A delta robot's forearm rods end in open ball cups. This piece joins the cup to the rod. Origin at the ball's centre, z along the rod.

- Cup: a plastic shell, 20 mm outside, half a ball with a straight lip up to y = 1.5. Its 3.85 mm stem points to -y and is staked from behind.
- Ball: its stud leaves toward +y and leans up to 38° toward +z or -z. It has a 7 mm neck and, 18.5 mm from the centre, a 14 mm collar. When the rod is taken off, the ball must be able to slip out toward +z.
- Rod: a carbon tube, 16 mm outside, whose end lies 55 to 56 mm from the ball's centre.
- Spring: it pulls with 110 N toward +y on a 4 mm pin along x at z = 38. The pin's rollers start 8.2 mm either side of the axis.

The rod carries up to 520 N. It moves at several g, so keep it light. 2400 a year.

All but the cup's opening is round about the rod's axis, so the holder is turned from 6061 bar. The cup is then milled and the cross holes are drilled in a jig.

The cup is 26 mm outside, which leaves 3 mm round the shell. Its face stops at y = 1.5 with the shell's lip, then rises at 45° from z = 15 so that the ball can slip out toward the neck. That ramp cuts into the 13 mm neck and makes the weakest section. With 520 N in the rod and the spring's pull it sees about 30 MPa, so the neck can stay slim.

A 16 mm boss carries the pin and fits between the rollers. The tube is bonded 30 mm deep: 520 / (π × 16 × 30) = 0.34 MPa in the glue. The stem's hole is 4 mm and opens to 7 mm, so the staked head lies below the surface. The part is anodised, which keeps the aluminium from corroding against the carbon.

The model, in build123d:

```python
"""Cup holder. Origin at the ball's centre, z along the rod; the cup opens toward +y, and a ramp lets the ball out toward the neck."""

import math
from build123d import *

BOND = 0.08
CUP_D, CUP_TAPER, NECK_D, BOSS_D, SLEEVE_D, HOLDER_L = 26, 30, 13, 16, 20, 85
CUP_LIP, CUP_FLAT_TO = 1.5, 15  # the cup's wall goes on straight past the ball's centre, so that no force along the rod lifts it off
BOSS_Z, SLEEVE_Z, PIVOT_Z = 30, 50, 38
SOCKET_L = 30
INSERT_D = 20
STEM_HOLE = 4
STEM_SINK = 7
ROD_D = 16
PIVOT_HOLE = 4.1
UP, DOWN = (Align.CENTER, Align.CENTER, Align.MIN), (Align.CENTER, Align.CENTER, Align.MAX)


def sin(a):
    return math.sin(math.radians(a))


def cos(a):
    return math.cos(math.radians(a))


def tan(a):
    return math.tan(math.radians(a))


def facing(point, normal):
    return Plane(point, z_dir=normal).location


def bore(d, depth, lead=0):
    """A hole down from the current places, with a lead-in chamfer."""
    Cylinder(d / 2, depth, align=DOWN, mode=Mode.SUBTRACT)
    if lead:
        Cone(d / 2, d / 2 + lead, lead, align=DOWN, mode=Mode.SUBTRACT)


CUP_TANGENT = (CUP_D * cos(CUP_TAPER), CUP_D / 2 * sin(CUP_TAPER))
HOLDER_SHANK = [CUP_TANGENT, (NECK_D, CUP_TANGENT[1] + (CUP_TANGENT[0] - NECK_D) / 2 / tan(CUP_TAPER)), (NECK_D, BOSS_Z - 4), (BOSS_D, BOSS_Z),
                (BOSS_D, SLEEVE_Z - 5), (SLEEVE_D, SLEEVE_Z), (SLEEVE_D, HOLDER_L - 4), (SLEEVE_D - 1.5, HOLDER_L)]
HOLDER_SOCKET = [(ROD_D + BOND + 0.6, HOLDER_L), (ROD_D + BOND, HOLDER_L - 0.3), (ROD_D + BOND, HOLDER_L - SOCKET_L), (0, HOLDER_L - SOCKET_L)]


def cup_form(d):
    """Half a ball about the origin, and on it the straight lip toward +z."""
    with BuildPart() as form:
        Sphere(d / 2, arc_size2=0, align=DOWN)
        Cylinder(d / 2, CUP_LIP, align=UP)
    return form.part


with BuildPart() as holder:
    with BuildSketch(Plane.XZ):
        with BuildLine():
            Polyline(*[(d / 2, z) for d, z in HOLDER_SHANK + HOLDER_SOCKET], (0, -CUP_D / 2))
            CenterArc((0, 0), CUP_D / 2, -90, 90 + CUP_TAPER)
        make_face()
    revolve(axis=Axis.Z)
    with BuildSketch(Plane.YZ):
        Polygon((CUP_LIP, -CUP_D), (CUP_D, -CUP_D), (CUP_D, CUP_FLAT_TO + CUP_D - CUP_LIP), (CUP_LIP, CUP_FLAT_TO), align=None)
    extrude(amount=CUP_D, both=True, mode=Mode.SUBTRACT)
    add(cup_form(INSERT_D), rotation=(-90, 0, 0), mode=Mode.SUBTRACT)
    with Locations(facing((0, -CUP_D / 2, 0), (0, -1, 0))):
        bore(STEM_HOLE, CUP_D / 2, (STEM_SINK - STEM_HOLE) / 2)
    with Locations(facing((BOSS_D, 0, PIVOT_Z), (1, 0, 0))):
        bore(PIVOT_HOLE, 2 * BOSS_D)

result = holder.part
```
